In a tile cutter's carriage, a small spring keeps two rollers pressed on the rail by pushing down on their common pin.

- Datum: the pin's axis. The pin is 5 mm thick and lies crosswise under the spring.
- The spring's rear end bears up against a ledge that ends 6.1 mm behind the pin. An M4 adjusting screw pushes down on it 11 mm ahead of the pin.
- A second M4 screw, straight above the pin, backs the spring after 0.05 mm of further bend.
- Pocket: from 8.8 mm behind the pin to 13.8 mm ahead, and 7.3 mm wide.
- Force on the pin: 50 to 100 N at 0.15 mm of bend.
- It must keep its force through 50,000 cuts, in damp and grit.
- One per tool, 20,000 a year.

Held at both ends and pushed up by the pin between them, the spring is a small beam, so a flat strip does the job without any bends. Hard stainless 301 keeps its force and does not rust.

The strip is 22 x 6.4 mm, which drops into the pocket with at least 0.3 mm to spare all round and laps the ledge by 2.4 mm. Thickness decides the force. At 0.8 mm, 0.15 mm of bend over the 17.1 mm between ledge and screw gives about 90 N. The stress is then some 520 MPa, well inside what hard 301 bears.

It is blanked from strip and tumbled, so that no burr digs into the pin. The corners have a 1 mm radius. Being symmetrical, it cannot be fitted the wrong way round.

The model, in OpenSCAD:

```openscad
// Leaf spring, drawn unbent with its underside at z = 0.
//
// The pin's axis lies crosswise at x = 24, z = -2.35; +x is ahead.

$fn = 96;

LEAF_X = [15.5, 37.5];
LEAF_Y = [-3.2, 3.2];
LEAF_T = 0.8;
LEAF_R = 1;

linear_extrude(LEAF_T)
    offset(r = LEAF_R)
        offset(delta = -LEAF_R)
            translate([LEAF_X[0], LEAF_Y[0]])
                square([LEAF_X[1] - LEAF_X[0], LEAF_Y[1] - LEAF_Y[0]]);
```
